- Gives an earth link a clean metal seat on a painted aluminium busway housing. Four share 18 kA for 1 s at each joint.
- Datum: the housing's milled end, and the line of two M5 studs, 22 and 62 mm back from it.
- It lies on a flat shelf, bared of paint, that reaches 8.2 mm inward of the stud line. A flange stands 18 mm outward of the line.
- The studs' ribbed necks stand 1 mm above the shelf and should hold the part when the nuts are off.
- On top comes a link, 3 mm thick and up to 14 wide, loose on the studs and clamped with 4.5 kN at each.
- The housing's ends must butt with nothing between them.
- A sponge bulkhead 80 mm back needs something pressed about 3 mm into its face.
- 4,000 a year, used at both ends and on both sides of the housing.

Four thousand a year of one constant section justify a small extrusion, in 6063-T6 like the housing, sawn, drilled and tinned.

The seat is 1.5 mm thick and 22 wide. Current passes straight through it under the studs, so it needs no more metal there. Two ribs, 4 mm high, stiffen it along the outer side, and the inner one guides the link as it is laid on. The groove between them is 2 mm wide, which puts the inner rib 7.8 mm from the stud line. A 14 mm link centred on the studs reaches 7, so the widest link clears the rib by 0.8 mm. With a groove of 3 mm the rib would stand at 6.8, and that link would foul it by 0.2 mm.

The length follows from both ends. It starts 1 mm behind the milled end, so only the housings butt, and runs 3 mm past the sponge's face: 82 mm. That puts the two holes 20 mm either side of its middle, so it has no left or right hand and one part fits all eight places.

The holes are 5.1 mm. The studs' ribs cut into them, which holds the bracket on the shelf while the link is off and makes metal contact besides.

The part in OpenSCAD (millimetres):

```openscad
// Earth bracket, drawn about its middle, with its underside on the shelf at z = 0.
// The housing's milled end lies at x = 42, the stud line at y = -2.8 and the flange toward +y.

$fn = 96;

MAIN_ARM = 400;  // centre to the bars' tips
OVERHANG = 28;  // of the bars beyond the side plates
MAIN_END = MAIN_ARM - OVERHANG;
WALL = 3;
DIE_RADIUS = 0.4;
BOLT_Y = 69;
HEAD_SLOT = 10.4;  // takes the studs' heads and the clinch nuts, and the steel horn on which they are pressed in
SHELF_EDGE = BOLT_Y - HEAD_SLOT / 2 - WALL;
MAIN_COVER_END = 292;
TAIL_SQUEEZE = 3;  // of the end seal by the brackets' tails: a quarter of its thickness
BRACKET_WIDTH = 22;
BRACKET_THICK = 1.5;
BRACKET_HEIGHT = 4;
BRACKET_RIB = 2;  // two of them stiffen it, and the inner one guides the fish plate
BRACKET_GROOVE = 2;  // leaves the widest fish plate, 14, clear of the inner rib by 0.8
STUDS_BACK = [22, 62];  // from the side plate's end
BRACKET_SHORT = 1;  // of that end, so that only the side plates butt
MAIN_BRACKET = MAIN_END - MAIN_COVER_END - BRACKET_SHORT + TAIL_SQUEEZE;  // alike from both ends: it has no hand
BRACKET_Y = SHELF_EDGE + BRACKET_WIDTH / 2;
STUD_HOLE = 5.1;
eps = 0.01;

module bracket_outline() {
    edge = BRACKET_WIDTH / 2;
    groove = edge - BRACKET_RIB - BRACKET_GROOVE;
    polygon([
        [-edge, 0], [edge, 0], [edge, BRACKET_HEIGHT], [edge - BRACKET_RIB, BRACKET_HEIGHT],
        [edge - BRACKET_RIB, BRACKET_THICK], [groove, BRACKET_THICK], [groove, BRACKET_HEIGHT],
        [groove - BRACKET_RIB, BRACKET_HEIGHT], [groove - BRACKET_RIB, BRACKET_THICK], [-edge, BRACKET_THICK]
    ]);
}

// An extrusion's section, its corners rounded.
module die() {
    offset(r = DIE_RADIUS) offset(delta = -DIE_RADIUS)
        offset(r = -DIE_RADIUS) offset(delta = DIE_RADIUS)
            children();
}

// A sawn length of an aluminium extrusion, along x.
module profile(start, end) {
    translate([start, 0, 0])
        rotate([90, 0, 90])
            linear_extrude(end - start)
                children();
}

module bracket_holes(length) {
    for (back = STUDS_BACK)
        translate([length / 2 + BRACKET_SHORT - back, BOLT_Y - BRACKET_Y, -eps])
            cylinder(h = BRACKET_HEIGHT + 2 * eps, d = STUD_HOLE);
}

module bracket(length) {
    difference() {
        profile(-length / 2, length / 2) die() bracket_outline();
        bracket_holes(length);
    }
}

bracket(MAIN_BRACKET);
```
